- Hangs a linear motor's coil unit from a moving table, outside the magnet track.
- Datum: table's middle x = 0, beam's middle plane y = 0, floor z = 0.
- Table: joint z 66.5; M4 threads 9.5 mm deep at x -24, 8, 40, 72, y -39; 3 mm dowels at x -32, 56. Screws go in from below.
- Coil bar: face y -33.5, z 11.5 to 25; M3 threads at x -34, -5, 24, 53, z 16; dowels at x -14, 60. Both mates have a slot for the second dowel.
- Air at 1.4 bar: M5 elbow on top at x -73.5, to the bar's port at z 16, sealed by a 3 × 1 mm O-ring.
- Houses two plug pairs, 11.9 × 5.2 × 18 mm at x -53.5 and 7.6 × 4.9 × 14 mm at x -65.3, with cables from above and a screwed cover.
- Room: track face y -31, beam foot z 10, cable chain beyond y -45.3.
- Thrust 230 N; 200 a year.

Between the track and the chain there is room for a plate 11 mm thick, from y -44.5 to -33.5. It is milled from 6061-T6 and anodised, 160 mm long and 55 mm high, and clears the beam's foot by 1.5 mm.

The table screws rise through counterbores 43 mm deep, so only 12 mm is clamped and short screws do. Each 7.5 mm counterbore leaves 1.75 mm of wall on both sides, thinned to 1.3 mm where the right-hand lead-in passes the last one. The coil bar's screw heads sink 4 mm, below the face that the chain passes.

Chain links may wander sideways, so both ends have lead-ins 3 mm deep at 20°.

The plugs lie in nests with a 2 mm outer wall, and the cover sits in a recess so that it stays clear of the track. Air runs down a 4.2 mm bore beside them. The O-ring's seat is 0.8 mm deep, which squeezes the 1 mm cord by a fifth. All dowel holes here are round, since the mates have the slots.

The model, in FreeCAD:

```python
"""Side plate."""

import math
import FreeCAD as App
import Part
from FreeCAD import Vector

NEAR = Vector(0, -1, 0)
FAR = Vector(0, 1, 0)
DOWN = Vector(0, 0, -1)
UP = Vector(0, 0, 1)
PITCH = {2.5: 0.45, 3: 0.5, 4: 0.7, 5: 0.8, 6: 1}
CLEARANCE = {2.5: 2.7, 3: 3.4, 4: 4.5, 5: 5.5}
COUNTERBORE = {3: 6.5, 4: 7.5, 5: 9.5}
LEAD_IN = 0.3
RAIL_SEAT = 64
BLOCK_GAP = 2.5
DOWEL_DEPTH = 6
TABLE_L = 160
TABLE_Y = (-44.5, 38.5)
UNDERSIDE = RAIL_SEAT + BLOCK_GAP
POCKET_R = 3.5
SIDE_Y, SIDE_BOTTOM = (TABLE_Y[0], -33.5), 11.5
SIDE_MID = sum(SIDE_Y) / 2
SIDE_SCREW_X = tuple(32 * k - 24 for k in range(4))
SIDE_GRIP = 12
SIDE_DOWEL_X = (-32, 56)
RAMP, RAMP_ANGLE, RAMP_TOP = 3, 20, {-1: 23, 1: 57}  # lead-ins at the two ends, as high as the chain passes them
RAMP_L = RAMP / math.tan(math.radians(RAMP_ANGLE))
LEAD_FLOOR, WAY_FLOOR, COVER_SEAT = -42.5, -39.6, -35.5
LEAD_WAYS = {  # from x, to x, from z, to z, floor at y; each plug lies with its socket in a nest, and their leads pass over its ends
    "seat for the cover": (-69.5, -39, 45, UNDERSIDE + 5, COVER_SEAT),
    "way for the leads": (-69.5, -39, 13.5, 53, WAY_FLOOR),
    "way for the cables": (-69.5, -60, 45, 60, WAY_FLOOR),
    "room for the pad": (-69.5, -60, 52, UNDERSIDE + 5, LEAD_FLOOR),
    "nest for the Hall plug": (-69.5, -61.1, 27, 45, LEAD_FLOOR),
    "nest for the motor plug": (-59.9, -47.1, 22, 44, LEAD_FLOOR),
}
AIR_X = -73.5
AIR_BORE = 4.2
AIR_DEPTH = 52
AIR_PORT = 2.5
ELBOW_TAP = 5.5
O_RING_SEAT = (5.2, 0.8)
BAR_HOLE_Z = 16
BAR_SCREW_X = tuple(29 * k - 34 for k in range(4))
BAR_SINK = 4
BAR_DOWEL_X = (-14, 60)
STRAP_TAP = 5.5
COVER_SCREWS = [(x, COVER_SEAT, 58.5) for x in (-54, -44)]


def holes(body, points, way, *steps, lead_in=0):
    """Holes that enter at the points and run along way; each step is a diameter and the depth at which it ends."""
    r = steps[0][0] / 2
    for p in points:
        for d, depth in steps:
            body = body.cut(Part.makeCylinder(d / 2, depth, Vector(*p), way))
        if lead_in:
            body = body.cut(Part.makeCone(r + lead_in, r, lead_in, Vector(*p), way))
    return body


def tapped(body, points, way, d, depth):
    """Tapped holes; the core of a blind one goes two pitches deeper."""
    return holes(body, points, way, (d, depth), (d - PITCH[d], depth + 2 * PITCH[d]), lead_in=LEAD_IN)


def counterbored(body, points, way, d, sink, depth):
    return holes(body, points, way, (COUNTERBORE[d], sink), (CLEARANCE[d], depth))


def reamed(body, points, way, d=3, depth=DOWEL_DEPTH):
    return holes(body, points, way, (d, depth), (d - 0.2, depth + 1), lead_in=LEAD_IN)


def recess(body, x0, x1, z0, z1, y, depth, r):
    """A pocket with round corners in an upright face, from y over depth."""
    pocket = Part.makeBox(x1 - x0, depth, z1 - z0, Vector(x0, y, z0))
    corners = [e for e in pocket.Edges if e.BoundBox.YLength > depth / 2]
    return body.cut(pocket.makeFillet(r, corners))


height = UNDERSIDE - SIDE_BOTTOM
plate = Part.makeBox(TABLE_L, SIDE_Y[1] - SIDE_Y[0], height, Vector(-TABLE_L / 2, SIDE_Y[0], SIDE_BOTTOM))
for *outline, floor in LEAD_WAYS.values():
    plate = recess(plate, *outline, floor, SIDE_Y[1] - floor, POCKET_R)
plate = plate.removeSplitter()
for s, top in RAMP_TOP.items():
    corner = Vector(s * TABLE_L / 2, SIDE_Y[0], SIDE_BOTTOM)
    ramp = Part.makePolygon([
        corner,
        corner + Vector(0, RAMP, 0),
        corner - Vector(s * RAMP_L, 0, 0),
        corner,
    ])
    plate = plate.cut(Part.Face(ramp).extrude(UP * (top - SIDE_BOTTOM)))
plate = tapped(plate, COVER_SCREWS, NEAR, 3, STRAP_TAP)
plate = counterbored(plate, [(x, SIDE_MID, SIDE_BOTTOM) for x in SIDE_SCREW_X], UP, 4, height - SIDE_GRIP, height)
plate = reamed(plate, [(x, SIDE_MID, UNDERSIDE) for x in SIDE_DOWEL_X], DOWN)
plate = counterbored(plate, [(x, SIDE_Y[0], BAR_HOLE_Z) for x in BAR_SCREW_X], FAR, 3, BAR_SINK, SIDE_Y[1] - SIDE_Y[0])
plate = reamed(plate, [(x, SIDE_Y[1], BAR_HOLE_Z) for x in BAR_DOWEL_X], NEAR)
# Cooling air comes down from the elbow and crosses an O-ring to the forcer
plate = holes(plate, [(AIR_X, SIDE_MID, UNDERSIDE)], DOWN, (5, ELBOW_TAP), (AIR_BORE, AIR_DEPTH), lead_in=LEAD_IN)
plate = holes(plate, [(AIR_X, SIDE_Y[1], BAR_HOLE_Z)], NEAR, O_RING_SEAT, (AIR_PORT, SIDE_Y[1] - SIDE_MID))

result = plate.removeSplitter()
Part.show(result)
```
